Rear closure for a camcorder housing that dives to 152 m (1.53 MPa). The operator opens it by hand before and after dives, often with wet fingers.

Measured into the tube from its rear face:
- Tube: 86 mm outside, smooth 81 mm H9 sealing bore to 7 mm, M80 x 1 thread from 7 to 15 mm, then at least 79 mm clear.
- The camcorder's rear end stands at 36 mm. A soft foam ring, 71 mm across and 12 mm thick when free, goes between it and the closure and should be squeezed to 9 mm.
- The housing hangs under a vehicle and has to lie level in the water by itself. A thick window and a metal collar make its front heavy.
- Nothing limits the length astern within 25 mm.

Salt water, sand, 0 to 50 °C and 200 pieces a year.

A closure turned by hand every dive shouldn't seize, so I avoid aluminium on aluminium and turn it from acetal rod, which slides freely in the tube's thread and can't corrode.

Heat is its weak spot. From 20 to 50 °C acetal outgrows the aluminium by 81 × (110 − 23) × 10⁻⁶ × 30 = 0.21 mm. A smooth land with only 0.15 mm of play in the bore can jam on a hot deck, and so can a full M80 x 1 thread. So the land is 80.75 mm h9, and the thread is cut 0.25 mm under M80 x 1 on all its diameters. That leaves both 0.04 mm of play at 50 °C, and the thread still overlaps the tube's by 0.4 mm a side.

The sea presses it in with 1.53 × 5,150 mm² = 7.9 kN. That load goes to the tube's rear face through the 86 mm head, at about 17 MPa, which acetal carries. The thread only pulls the closure home.

A 2 mm O-ring sits in a groove on the smooth land, between head and thread and away from its edges. The head is 14 mm long, with twelve flutes 2.5 mm deep for wet fingers.

Beyond the thread I leave the piece solid, as a 76 mm plug. Its floor at 27 mm gives the foam its 9 mm, and a rim 4 mm high holds the foam in place. From 14 to 27 mm the plug adds some 80 g at the tail, which balances the window end.

The model, in CadQuery:

```python
"""Housing back."""

import cadquery as cq

O_RING_GROOVES = {1.5: (1.15, 2), 2: (1.55, 2.65)}  # cord: depth and width
SPIGOT_L = 14
SOCKET_SEAL = 7
SPIGOT_GROOVE = 3
SPIGOT_PLAY = 0.25  # land and all the thread's diameters are this much under size: by 50 °C acetal outgrows the tube by 0.21
HOUSING_D = 86
HOUSING_L = 174
HOUSING_THREAD = 80
LEDGE_Z = -21
BACK_L, BACK_BORE, BACK_CORD, BACK_FLUTES, FLUTE_D, FLUTE_R, FLUTE_L = 14, 70, 2, 12, 14, 47.5, 11  # unscrews by hand
CAMCORDER = (52, 58, 108)
STOP_PAD_FITTED = 9
CAMCORDER_Z = LEDGE_Z - STOP_PAD_FITTED
BACK_FLOOR = HOUSING_L + CAMCORDER_Z - CAMCORDER[2] - STOP_PAD_FITTED
BACK_PLUG_D, BACK_PLUG_L = 76, BACK_FLOOR + 4  # reaches towards the camcorder and balances the window: the housing lies level by itself


def half_section(*corners):
    """Half section of a round piece from corners (diameter, z) or (diameter, z, chamfer)."""
    spots = [cq.Vector(c[0] / 2, c[1]) for c in corners]
    points = []
    for k, (corner, spot) in enumerate(zip(corners, spots)):
        if len(corner) > 2:
            for neighbour in (spots[k - 1], spots[(k + 1) % len(spots)]):
                points.append(spot + (neighbour - spot).normalized() * corner[2])
        else:
            points.append(spot)
    return cq.Workplane("XZ").polyline(points).close()


def sealed_spigot(thread, shoulder, way, cord=1.5):
    """Corners from a shoulder to the tip of a spigot: lands, groove for an O-ring, relief and thread."""
    deep, wide = O_RING_GROOVES[cord]
    land, groove, relief = thread + 1 - SPIGOT_PLAY, thread + 1 - 2 * deep, thread - 1.6
    near, far = SPIGOT_GROOVE - wide / 2, SPIGOT_GROOVE + wide / 2
    rows = [(land, 0), (land, near), (groove, near), (groove, far), (land, far),
            (land, SOCKET_SEAL - 1), (relief, SOCKET_SEAL - 1), (relief, SOCKET_SEAL + 1),
            (thread - SPIGOT_PLAY, SOCKET_SEAL + 1), (thread - SPIGOT_PLAY, SPIGOT_L, 0.7)]
    return [(d, shoulder + way * z, *cut) for d, z, *cut in rows]


back = half_section(
    (0, -BACK_L), (HOUSING_D, -BACK_L, 1.5), (HOUSING_D, 0, 0.3), *sealed_spigot(HOUSING_THREAD, 0, 1, BACK_CORD),
    (BACK_PLUG_D, SPIGOT_L), (BACK_PLUG_D, BACK_PLUG_L, 1), (BACK_BORE, BACK_PLUG_L, 1), (BACK_BORE, BACK_FLOOR), (0, BACK_FLOOR),
).revolve(360, (0, 0), (0, 1))

flutes = (
    cq.Workplane("XY", origin=(0, 0, -BACK_L))
    .polarArray(FLUTE_R, 0, 360, BACK_FLUTES)
    .circle(FLUTE_D / 2)
    .extrude(FLUTE_L)
)

result = back.cut(flutes)
```
